Between the lower rotor rows of a turbomolecular pump, fixed blades pass the gas down to the next row. Three identical rows are needed in each pump, and the rotor is already in place when they go in. Heights are from the seat under the row's outer edge.

- Seat and clamping ring: both 212 mm inside. A lip of 220.1 mm bore surrounds the row's edge.
- Rotor hub: 156 mm across; keep 1 mm from it.
- Rotor blades: 210 mm across, at 22°, turning clockwise from above. The row below ends at -1.5 mm and the row above starts at +6 mm.
- Keep at least 1.5 mm from both rotor rows at rest.
- A sudden inrush of air may push on a row with an estimated 140 N. It must not reach the rotor.
- Chlorine exhaust, 60 to 80 °C.
- 400 pumps a year; cost matters more here than in the faster rows above.

A closed ring cannot pass the rotor, so each row is two halves that slide in from the sides, 0.3 mm apart when fitted. That makes 2,400 equal halves a year, enough to justify a press tool where milling each one would cost too much.

Each half is 1 mm sheet with 24 blades cut free on three sides and bent up 20°, leaning against the rotor's blades. 5052-H32 takes the 1 mm inside bend radius. Nickel plating protects it from the exhaust.

The blades rise to about 4.3 mm at their outer ends, which leaves 1.7 mm to the rotor above. Each hangs on a 2 mm spoke between a 2 mm inner ring and the outer rim. The inrush sets the sheet's thickness. 140 N on 48 blades is 2.9 N each, about 12 mm in from the rim, and the 35 N mm stresses the flat 2 x 1 mm outer end of each spoke to about 105 MPa. 5052-H32 yields at about 190 MPa. In 0.5 mm sheet the stress would be about 420 MPa, and the row would fold into the rotor.

The split runs along a spoke at each end of a half. Halved, such a spoke is only 0.85 mm wide, and with a blade on it the stress would be about 250 MPa. The one that carries a blade is therefore 2 mm wide too, and its blade 1.15 mm narrower, which keeps it to no more than the others' 105 MPa. The one at the other end carries no blade and stays 0.85 mm wide. The inrush is still to be tested, above all at the spokes beside the split.

The recess for the rim in the clamping ring must be 0.5 mm deeper than 0.5 mm sheet would need, so that the rows above keep their heights. This is asked of that ring's designer.

The rim is 219.8 mm across, which gives the clamping rings 3.9 mm to hold. The 158 mm bore clears the hub by 1 mm.

The model, in build123d:

```python
"""Lower stator."""

from math import cos, radians, sin
from build123d import *

SHROUD_R = 106
RUN_GAP = 1
RIM_R = 110
SPLIT = 0.3
STATOR_R, SLIT = RIM_R - 0.1, 1
TIP_R = SHROUD_R - RUN_GAP  # 357 m/s at 32,500 rpm
INNER_RING = 3


class LOW_ROW:
    """The rotor's blade rows next to this stator."""
    h, hub, n, angle, t, blend = 6, 78, 36, (22, 22), (1, 1), 0


class LOWER:
    """The stator's sizes."""
    h, rim, spoke, row, n, angle = 4.5, 1, 2, LOW_ROW, 48, 20  # 1 mm sheet bears an inrush of air


def ring(bore, r, h, edge=0):
    return [(bore, 0, edge), (r, 0, edge), (r, h, edge), (bore, h, edge)]


def corners(profile):
    """A half section's points, with its chamfers cut."""
    points = []
    for before, (r, z, *edge), after in zip(profile[-1:] + profile, profile, profile[1:] + profile[:1]):
        here = Vector(r, z)
        points += [here + (Vector(p[:2]) - here).normalized() * edge[0] for p in (before, after)] if any(edge) else [here]
    return [(p.X, p.Y) for p in points]


def section(profile, *grooves):
    with BuildSketch(Plane.XZ) as half:
        Polygon(*corners(profile), align=None)
        for groove in grooves:
            with Locations((groove.r, groove.z0)):
                Rectangle(5, groove.z1 - groove.z0, align=Align.MIN, mode=Mode.SUBTRACT)
    return half.sketch


def polar(r, angle, z=0):
    return Vector(r * cos(radians(angle)), r * sin(radians(angle)), z)


def louvre(stator, start, slit=0):
    """A blade in the flat, hanging on a spoke along x whose edge is at start; with slit, the cut round it."""
    pitch, edge = 360 / stator.n, stator.spoke / 2 + (0 if slit else 2 * stator.rim)
    radii = stator.row.hub + RUN_GAP + INNER_RING - slit, TIP_R - SLIT + slit
    free = [polar(r, pitch) + polar(edge, pitch - 90) for r in reversed(radii)]
    return [Vector(r, start) for r in radii] + free


def make_flap(stator, start):
    """A blade bent up from its spoke's edge."""
    with BuildPart() as flap:
        with BuildSketch():
            Polygon(*louvre(stator, start), align=None)
        flat = extrude(amount=stator.rim, mode=Mode.PRIVATE)
        bend = Axis((0, start, 2 * stator.rim), (1, 0, 0))
        revolve(flat.faces().sort_by(Axis.Y)[0], bend, stator.angle)
        add(flat.rotate(bend, stator.angle))
    return flap.part


stator = LOWER
pitch = 360 / stator.n
# The spoke's edge, then its blades' count, first angle and range; the first blade's spoke lies whole beside the split
BLADES = [(SPLIT / 2 + stator.spoke, (1, 0)), (stator.spoke / 2, (stator.n // 2 - 1, pitch, 180 - pitch))]
flaps = [make_flap(stator, start) for start, _ in BLADES]
with BuildPart() as part:
    revolve(section(ring(stator.row.hub + RUN_GAP, STATOR_R, stator.rim)))
    split(bisect_by=Plane.XZ.offset(-SPLIT / 2), keep=Keep.BOTTOM)
    with BuildSketch():
        for start, places in BLADES:
            with PolarLocations(0, *places):
                Polygon(*louvre(stator, start, SLIT), align=None)
    extrude(amount=stator.rim, mode=Mode.SUBTRACT)
    for flap, (_, places) in zip(flaps, BLADES):
        with PolarLocations(0, *places):
            add(flap)

result = part.part
```
